On a drone's left landing leg, a level brace meets the leg. Design the front half of the clamp that joins them. The datum is where the two axes cross, in one upright plane.

The leg is a 20 mm carbon tube that leans 26° from upright, its top inboard. A 4 x 30 mm dowel passes squarely through it, in that plane, centred 9 mm up the leg from the datum. The brace is a 16 mm carbon tube running inboard. Its end lies 26.3 mm from the datum, and a 3.4 mm hole crosses it fore and aft at 33.5 mm. A rear half will follow your outline and holes; the two stay 0.6 mm apart.

In a hard landing the skid pushes the leg up with as much as 250 N and the brace pulls inboard with 182 N. Outdoors; 20 a year.

The two tubes never fit their grooves equally well, so one rigid block would grip the tighter one and leave the other loose. I cut a 2 mm slit between them, 13 mm up from the lower edge, so that each side can close on its own tube.

Seven M3 bolts hold the halves. Four straddle the leg, 13.5 mm either side of its axis. Three stand in line at the brace, and the middle one passes through the brace's hole, so the 182 N pull does not rest on friction alone. The dowel lies in a 4.3 mm seat between the leg's bolts and keeps the clamp from sliding or turning.

The half reaches 14 mm from the tubes' plane: 4 mm of nylon over the leg, 6 mm over the brace. The bolt heads sink into 6.2 mm pockets. PA12 powder printing, split face level, gives the skewed grooves without tooling.

The part in build123d (millimetres):

```python
"""Brace clamp front left."""

import math
from build123d import *

M3_CLEAR = 3.4
M3_HEAD = 6.2
BIG_DOWEL = (4, 30)
PRINT_PLAY = 0.3
BIG_TUBE = 20
SMALL_TUBE = 16
SLIT = 0.6  # between the halves of every clamp
BIG_BOLTS, SMALL_BOLTS = 27, 23  # bolt spacing across a big and a small tube
ARM_Z = 388
CLAMP_H = 15  # from the rotor arms' axis down to the frame's lower plate
PLATE_T = 2
DECK_Z = ARM_Z - CLAMP_H
BELLY_Z = DECK_Z - PLATE_T
PALLET_H = 37
CAP_D = 24
SKID_X = 268
SKID_Z = PALLET_H + CAP_D / 2
LEG_ANGLE = 26
BRACE_Z, BRACE_LEN = 155, 380
LEG_TAN = math.tan(math.radians(LEG_ANGLE))
HIP_X, KNEE_X = (SKID_X - (z - SKID_Z) * LEG_TAN for z in (BELLY_Z, BRACE_Z))  # the leg's axis at the plate and at the brace
BLOCK_W, BLOCK_T, BLOCK_SEAT = 36, 14, 10  # a clamp half: width, thickness, floor of its bolt pockets
KNEE_FROM, KNEE_TO, KNEE_BOLTS_AT = -11, 30, (-5.5, 24)
KNEE_REACH, KNEE_H, KNEE_PIN_X, KNEE_SLIT_X = 45, 32, -33.5, -23.5
KNEE_DOWEL_AT = 9
HIGH = (Align.CENTER, Align.CENTER, Align.MAX)
LEAN = Rot(0, 0, LEG_ANGLE)
ALONG_X, ALONG_Y = (0, 90, 0), (90, 0, 0)
CUT = Mode.SUBTRACT


def head_pockets(points, z):
    with BuildSketch(Plane.XY.offset(z)) as pockets:
        with Locations(*points):
            Circle(M3_HEAD / 2)
    return pockets.sketch


def across_leg(stations):
    """A pair of bolts at each station along the leaning leg."""
    return [tuple((LEAN * Pos(s * BIG_BOLTS / 2, along)).position)[:2] for along in stations for s in (-1, 1)]


KNEE_BOLTS = across_leg(KNEE_BOLTS_AT) + [(KNEE_PIN_X, k * SMALL_BOLTS / 2) for k in (-1, 0, 1)]


def dowel_seat(dowel, turn=(0, 0, 0)):
    """The room that a pair of clamp halves leaves for a dowel through their tube."""
    with BuildPart() as seat:
        Cylinder((dowel[0] + PRINT_PLAY) / 2, dowel[1] + 2 * PRINT_PLAY, rotation=turn)
    return seat.part


def brace_clamp(pockets):
    """Half a knee; the origin is where the axes of leg and brace cross."""
    with BuildPart() as clamp:
        with BuildSketch(Plane.XY.offset(SLIT / 2)):
            with Locations(LEAN * Pos(0, (KNEE_FROM + KNEE_TO) / 2)):
                RectangleRounded(BLOCK_W + 1, KNEE_TO - KNEE_FROM, 3)
            with Locations((-KNEE_REACH, 0)):
                RectangleRounded(KNEE_REACH - 9, KNEE_H, 3, align=(Align.MIN, Align.CENTER))
            with Locations((KNEE_SLIT_X, -KNEE_H / 2)):  # lets the two tubes be gripped apart
                SlotOverall(26, 2, rotation=90, mode=CUT)
        extrude(amount=BLOCK_T - SLIT / 2)
        with Locations(LEAN):
            Cylinder(BIG_TUBE / 2, 100, rotation=ALONG_Y, mode=CUT)
        with Locations((BRACE_LEN / 2 - KNEE_X, 0)):
            Cylinder(SMALL_TUBE / 2, KNEE_REACH, rotation=ALONG_X, align=HIGH, mode=CUT)
        with Locations(LEAN * Pos(0, KNEE_DOWEL_AT)):
            add(dowel_seat(BIG_DOWEL, ALONG_X), mode=CUT)
        with Locations(*KNEE_BOLTS):
            Hole(M3_CLEAR / 2)
        extrude(pockets(KNEE_BOLTS, BLOCK_SEAT), BLOCK_T, mode=CUT)
    return clamp.part


result = mirror(brace_clamp(head_pockets), Plane.XY)
```
